The vertical ram of a robot hangs on a toothed belt. At the ram's upper end, the belt lies with its teeth in a grooved plate and must be held there.

- The belt is 32 mm wide, and its back stands 5.5 mm off the ram's side.
- The grooved plate is 50 mm long and 50 mm wide, and has nine grooves. Four M4 threads in the ram, 9 mm deep, lie behind it in a rectangle of 30 mm along the belt by 42 mm across.
- Belt pull: 1,100 N at peak.
- A buffer passes beside the belt, 29 mm from its centre line.
- The belt has to be replaceable.

One per machine, 12 a year.

The grooves carry the pull, about 1,100 / 9 = 122 N a tooth. The clamp's task is to stop the belt from climbing out of them, so its underside is flat and presses on the belt's back.

It is a block of 6061-T6, 50 mm long to cover all nine grooves. At 54 mm wide it passes the buffer with 2 mm to spare. The 16 mm thickness keeps it stiff over the 42 mm between the screw rows, so that it presses on the middle of the belt as well as its edges.

Four 4.5 mm holes match the threads and pass the belt's edges by 2.75 mm. The heads are sunk 4 mm, which makes them flush. With 12 mm left under each head, an M4x25 screw reaches 7.5 mm into the ram.

Milling suits twelve plain blocks a year. Four screws free the belt. The ram hangs on it and would fall, so before they are loosened the ram must be lowered until it rests on the buffer beside the belt.

The model, in CadQuery:

```python
"""Belt clamp. x runs along the belt; z = 0 is the underside, on the belt's back, and z points away from the ram."""

import cadquery as cq

CLEARANCE = {3: 3.4, 4: 4.5, 5: 5.5, 6: 6.6, 8: 9.0}
COUNTERBORE = {3: 6.5, 4: 8.0, 5: 9.5, 6: 11.0}
RAM_D = 50
Z_CLAMP_L, Z_CLAMP_T, Z_CLAMP_GRIP = 50, 16, 12
Z_CLAMP_SCREWS = [(-15, -21), (-15, 21), (15, -21), (15, 21)]


def counterbore(body, size, points, thickness, grip):
    """A screw's hole through thickness, which leaves grip under the head."""
    return (
        body.faces(">Z")
        .workplane(origin=(0, 0, thickness))
        .pushPoints(points)
        .cboreHole(CLEARANCE[size], COUNTERBORE[size], thickness - grip)
    )


def clamp_block(grip):
    body = cq.Workplane("XY").box(Z_CLAMP_L, RAM_D + 4, Z_CLAMP_T, centered=(True, True, False))
    return counterbore(body, 4, Z_CLAMP_SCREWS, Z_CLAMP_T, grip)


result = clamp_block(Z_CLAMP_GRIP)
```
